In the door of a driverless carrier, a sloping recess 310 mm long and about 218 mm high holds the operator's controls, and this piece is their front panel. It takes a 0.8 kg touch panel with a 214 × 158 front and a standard 198 × 142 cut-out, held by clips that hook into its case and press on the back of this piece, and three push buttons with 12 mm barrels and 16 mm heads. The recess's back has M4 nuts on a 286 × 176 rectangle about its centre, a 226 × 148 opening centred 10 mm below that, and three 22 mm openings 133 mm to one side, at 52 below, level with and 54 above the centre; 40 sets are built a year.

The recess is a bent and welded box, so its own back isn't the place for an exact cut-out. I put the controls on a separate flat plate that is laser-cut, painted and screwed in last. Another touch panel that fits the opening behind needs only a new plate.

It is 2 mm DC01, 302 × 206, which leaves 4 mm at each end of the recess. The cut-out sits 10 mm below the middle, over the larger opening behind. That leaves a 14 mm strip free on each side, where the clips press on this plate and not on the box.

The buttons stand in 12.5 mm holes in a column beside the screen, with 18 mm between their heads and its frame. Four M4 screws in the corners hold the plate.

The model, in FreeCAD:

```python
"""Screen plate."""

import FreeCAD as App
import Part
from FreeCAD import Vector

WELL_T = 2
SCREEN_PLATE, SCREEN_SCREW = (302, 206), (286, 176)
HMI_CUT = (198, 142)
HMI_V = -10
BUTTON_U, BUTTON_V = 133, (-52, 0, 54)
CLEAR = {3: 3.4, 4: 4.5, 5: 5.5, 6: 6.6, 8: 9, 10: 11, 12: 13.5}
SIGNS = [(1, -1), (-1, -1), (1, 1), (-1, 1)]  # lower right, lower left, upper right, upper left, seen from the front


def grid(across, along, x=0, y=0):
    """The corners of a rectangle about x, y."""
    return [(x + i * across / 2, y + j * along / 2) for i, j in SIGNS]


def holes(points, d):
    """Round holes through the plate."""
    return [Part.makeCylinder(d / 2, WELL_T, Vector(x, y, 0)) for x, y in points]


def rounded(at, width, height, radius):
    """A block as thick as the plate, with rounded corners, centred on a point."""
    x, y = at
    box = Part.makeBox(width, height, WELL_T, Vector(x - width / 2, y - height / 2, 0))
    corners = [e for e in box.Edges if e.BoundBox.ZLength > WELL_T / 2]
    return box.makeFillet(radius, corners)


BUTTON_HOLES = [(BUTTON_U, v) for v in BUTTON_V]

plate = rounded((0, 0), *SCREEN_PLATE, 4)
plate = plate.cut(rounded((0, HMI_V), *HMI_CUT, 1))  # the standard cut-out of a 7 inch key panel
plate = plate.cut(holes(BUTTON_HOLES, 12.5))
plate = plate.cut(holes(grid(*SCREEN_SCREW), CLEAR[4]))

result = plate
Part.show(result)
```
